One lifting point carries a whole rescue vehicle. A plate is wanted between the lifting post and the beam on the vehicle's back, to lead the pull into the beam's side walls. One a year.

Centre everything on the post's axis.
- The beam is a steel box, 300 wide and 200 high with 16 mm walls and outer corners of 32 radius, running fore and aft for 650 each way.
- The post has a 160 diameter foot with a 70 bore. A welded collar round it is 230 across.
- A cable's cores run down through the bore into the beam.
- The hanging load is 232 kN; allow twice that for a snatch.
- Permanently wet with sea water in service.

Pulled directly, the box's 16 mm top wall would have to bend between its side walls. A 30 mm plate of S355 is laid on it and welded all round.

It is 300 wide, so it reaches over both side walls, and 600 long, which gives about 1,730 mm of weld. Corners of 40 radius let that weld run on without a sharp stop. The beam's top is flat for only 236 mm, so the plate's long edges stand over its rounded corners, where a plain fillet can't join them. There the groove between plate and corner must be filled flush with the beam's side, in several runs.

From the collar's edge to the middle of a side wall is 27 mm. Half of the doubled load, 232 kN, bends the plate there with 6.3 kNm. If 300 mm of its length share this, the stress is 140 MPa. Over the same length, a 10 mm throat in the filled groove carries the 232 kN at 77 MPa. The 70 bore continues the post's own for the cable. Plasma cutting gives the whole shape.

The part in build123d (millimetres):

```python
"""Fitting doubler."""

from functools import cache
from math import acos, atan2, cos, degrees, radians, sin
from build123d import *

FITTING_DOUBLER = (300, 600, 30)
FITTING_BORE = 70


def polar(r, angle):
    return r * cos(radians(angle)), r * sin(radians(angle))


def outline(*corners):
    """A face through corners, counter-clockwise: (u, v) is sharp, (u, v, r) an arc about that centre."""
    discs = [(Vector(c[0], c[1]), c[2] if len(c) > 2 else 0) for c in corners]
    sides = []
    for (p, r), (q, s) in zip(discs, discs[1:] + discs[:1]):
        normal = Vector(*polar(1, degrees(atan2((q - p).Y, (q - p).X) - acos((r - s) / (q - p).length))))
        sides.append((p + normal * r, q + normal * s, s))
    with BuildSketch() as face:
        with BuildLine():
            for (a, b, radius), following in zip(sides, sides[1:] + sides[:1]):
                Line(a, b)
                if radius:
                    TangentArc(b, following[0], tangent=b - a)
        make_face()
    return face.sketch


def rectangle(w, h, r=0, u=0, v=0):
    return outline(*[(u + i * (w / 2 - r), v + j * (h / 2 - r), r) for i, j in ((-1, -1), (1, -1), (1, 1), (-1, 1))])


def disc(d, u=0, v=0):
    with BuildSketch() as face:
        with Locations((u, v)):
            Circle(d / 2)
    return face.sketch


def plate(face, thickness, *openings):
    """A flat plate about z = 0, less its holes and windows."""
    with BuildPart() as part:
        with BuildSketch(Plane.XY.offset(-thickness / 2)):
            add(face)
            for opening in openings:
                add(opening, mode=Mode.SUBTRACT)
        extrude(amount=thickness)
    return part.part


@cache
def make_fitting_doubler():
    return plate(rectangle(*FITTING_DOUBLER[:2], 40), FITTING_DOUBLER[2], disc(FITTING_BORE))


result = make_fitting_doubler()
```
